This is a painted cover over one wheel corner of an indoor carrier, with a steering motor standing up through it. It serves two diagonally opposite corners, 24 a year.

Datum: the vehicle's centre line (x), its middle (y) and the ground (z).
- It spans y = 895 to 1,750 and rests on 6 mm walls at both ends.
- The walls' edges run up x = 1,247 from z = 612 to 667, slope to x = 949, z = 947, then run level to x = 850.
- A skirt ends just below z = 612.
- Screw points, M6, lie at y = 926 and 1,719: at z = 627 on the upright face, and 205 mm up the slope.
- The motor, up to 124 mm across at the slope, stands at x = 1,038, y = 1,397. At the rear corner it rocks with its axle, by up to 26 mm up or down and 7 mm sideways at the slope.
- A sheet housing, x = 950 to 1,150 and y = 1,315 to 1,535, is welded on over the motor.
- One person must be able to lift it off.

All three faces run parallel to the vehicle's length, so one laser-cut blank with two bends makes the cover, and no seam shows. I use 3 mm DC01: it folds cleanly to a 3 mm inside radius, takes paint well, and stays stiff over the 843 mm between the walls because each bend acts as a rib. The bare cover weighs about 10 kg.

The motor's opening is cut in the slope while the blank is flat. It measures 204 mm along the vehicle and 236 mm up the slope, which is 172 mm seen from above. That clears the motor all round, by about 11 mm at the inboard edge when the rear axle rocks it fully that way, yet stays at least 8 mm inside the housing's outline, so the housing hides the edge and has sheet to be welded to.

Four 6.6 mm holes take the M6 screws, two low on the upright lip and two on the slope.

The part in CadQuery (millimetres):

```python
"""Shoulder."""

from math import atan2, cos, sin, tan, pi
import cadquery as cq

HALF_W, HALF_L = 1250, 1750
SKIRT_Z = 612
KNEE_Z = 668
TOP_Z = 950
TOP_X, OPEN_X = 950, 850  # the shoulders end in a ledge; between the ledges the body is open
SLOPE = atan2(TOP_Z - KNEE_Z, HALF_W - TOP_X)
SKIN = 3
BEND_R = 3
SKIN_X = HALF_W - SKIN
SHOULDER_Y = 895  # end of the shoulders
WALL = 6
CLEAT = (50, 120, 8)
CLEAT_YS = (SHOULDER_Y + WALL + CLEAT[0] / 2, HALF_L - WALL - CLEAT[0] / 2)
LIP_SCREW_Z, SLOPE_SCREW = 627, 205  # the latter up the slope from the knee
TOWER_X = 1050
TOWER_Y = 1425
TOWER_W = 200
TOWER_L = 220
CLEAR = {3: 3.4, 4: 4.5, 5: 5.5, 6: 6.6, 8: 9, 10: 11, 12: 13.5, 16: 17.5, 20: 22}

# outer faces of the side and of the slope, x along the body and y upwards
SIDE = cq.Plane((HALF_W, 0, 0), (0, 1, 0), (1, 0, 0))
RAKE = cq.Plane((HALF_W, 0, KNEE_Z), (0, 1, 0), (sin(SLOPE), 0, cos(SLOPE)))

# inside corners of the sheet
KNEE = (SKIN_X, KNEE_Z - SKIN * tan((pi / 2 - SLOPE) / 2))
EAVE = (TOP_X - SKIN * tan(SLOPE / 2), TOP_Z - SKIN)
COVER_PROFILE = [
    (SKIN_X, SKIRT_Z),
    KNEE,
    EAVE,
    (OPEN_X, EAVE[1]),
    (OPEN_X, TOP_Z),
    (TOP_X, TOP_Z),
    (HALF_W, KNEE_Z),
    (HALF_W, SKIRT_Z),
]


def bend_edge(x, z):
    """The edge along y through a corner of the profile."""
    return cq.selectors.NearestToPointSelector((x, (SHOULDER_Y + HALF_L) / 2, z))


def make_shoulder():
    part = (
        cq.Workplane("XZ", origin=(0, SHOULDER_Y, 0))
        .polyline(COVER_PROFILE)
        .close()
        .extrude(-(HALF_L - SHOULDER_Y))
    )
    part = part.edges(bend_edge(*KNEE) + bend_edge(*EAVE)).fillet(BEND_R)
    part = part.edges(bend_edge(HALF_W, KNEE_Z) + bend_edge(TOP_X, TOP_Z)).fillet(BEND_R + SKIN)

    for plane, height in ((SIDE, LIP_SCREW_Z), (RAKE, SLOPE_SCREW)):
        screws = (
            cq.Workplane(plane)
            .pushPoints([(y, height) for y in CLEAT_YS])
            .circle(CLEAR[6] / 2)
            .extrude(-SKIN)
        )
        part = part.cut(screws)

    # opening for the steering motor
    opening = (
        cq.Workplane(RAKE)
        .center(TOWER_Y, (HALF_W - TOWER_X) / cos(SLOPE) - 8)
        .rect(TOWER_L - 16, (TOWER_W - 28) / cos(SLOPE))
        .extrude(-SKIN)
        .edges(cq.selectors.ParallelDirSelector(RAKE.zDir))
        .fillet(10)
    )
    return part.cut(opening)


result = make_shoulder()
```
